Design the magnet body of a spring-applied motor brake. Its pole face is the datum; the body rests on three pads, round its screws, 22.2 mm ahead of it.

It sits in a 66 bore, and an 18.6 mm shaft turns through it. Three M3 screws pass on a 59 circle at 15°, 135° and 255°. The coil's bobbin is 35.2 inside, 51.6 outside and 17.3 long. Its leads come out to a header 8 wide, 27.5 to 32.5 from the axis at 75°, and the supply leads arrive there from the front.

Six springs, 4.5 across and 17.2 long as fitted, push a steel armature away with 198 N in all; the armature stops 0.2 from the pole face. At its weakest the hot coil gives 317 ampere-turns and must pull the armature in. 20,000 a year.

The body is a soft magnetic pot with a deep ring groove. Pressing and sintering forms groove and lead slot directly, where turning would cut more than a third of a solid blank away. Pockets and screw holes are drilled; the seating end of the outside and both faces are ground.

The groove runs from 35 to 52 and is 17.7 deep, so the bobbin lies 0.4 below the pole face. The inner pole, 20 to 35, has 648 mm². Lifting 198 N takes about 0.45 mWb, or 0.7 T there. The air gaps then need some 176 of the 317 ampere-turns. The 4.5 mm floor carries that flux at 0.9 T.

The outer pole is 7 thick. It holds six pockets, 4.8 across and 17 deep, on the screws' 59 circle, with about 1.1 mm of metal on either side. An 8.2 mm slot at 75° runs the full length for header and leads. The 20 mm bore clears the shaft by 0.7.

The model, in OpenSCAD:

```openscad
// Brake body. z = 0 is the pole face.

$fn = 192;

FIT = 0.04;
GLUE_GAP = 0.2;
BRAKE_ANGLE = 75;
BRAKE_D = 66;
BRAKE_BORE = 20;
BRAKE_L = 22.2;
BRAKE_CHAMFER = 0.8;
BRAKE_PCD = 59;
GROOVE_IN = 35;
GROOVE_OUT = 52;
GROOVE_DEPTH = 17.7;
BRAKE_HEADER = [8, 5, 6.6];
SPRINGS = 6;
POCKET_D = 4.8;
POCKET_DEPTH = 17;
SPACER_BORE = 3.2;
eps = 0.01;


module circle_of(pcd, count, start) {
    for (k = [0 : count - 1])
        rotate([0, 0, start + k * 360 / count])
            translate([pcd / 2, 0, 0])
                children();
}


module ring(outer, bore) {
    difference() {
        circle(d = outer);
        circle(d = bore);
    }
}


module blank() {
    r = (BRAKE_D - FIT) / 2;
    rotate_extrude()
        polygon([
            [BRAKE_BORE / 2, -BRAKE_L],
            [r - BRAKE_CHAMFER, -BRAKE_L],
            [r, -BRAKE_L + BRAKE_CHAMFER],
            [r, 0],
            [BRAKE_BORE / 2, 0]
        ]);
}


// Runs the length of the brake's outer pole, for the leads and their plug.
module header_slot() {
    width = BRAKE_HEADER[0] + GLUE_GAP;
    start = (GROOVE_IN + GROOVE_OUT) / 4; // opens into the middle of the groove
    difference() {
        rotate([0, 0, BRAKE_ANGLE])
            translate([start, -width / 2, -BRAKE_L - eps])
                cube([BRAKE_D / 2, width, BRAKE_L + 2 * eps]);
        // the floor of the groove stays whole
        translate([0, 0, -GROOVE_DEPTH])
            mirror([0, 0, 1])
                cylinder(d = GROOVE_OUT, h = BRAKE_L);
    }
}


difference() {
    blank();

    translate([0, 0, -GROOVE_DEPTH])
        linear_extrude(GROOVE_DEPTH + eps)
            ring(GROOVE_OUT, GROOVE_IN);

    header_slot();

    // spring pockets
    circle_of(BRAKE_PCD, SPRINGS, BRAKE_ANGLE + 30)
        translate([0, 0, -POCKET_DEPTH])
            cylinder(d = POCKET_D, h = POCKET_DEPTH + eps);

    // spacer holes
    circle_of(BRAKE_PCD, 3, BRAKE_ANGLE + 60)
        translate([0, 0, -BRAKE_L - eps])
            cylinder(d = SPACER_BORE, h = BRAKE_L + 2 * eps);
}
```
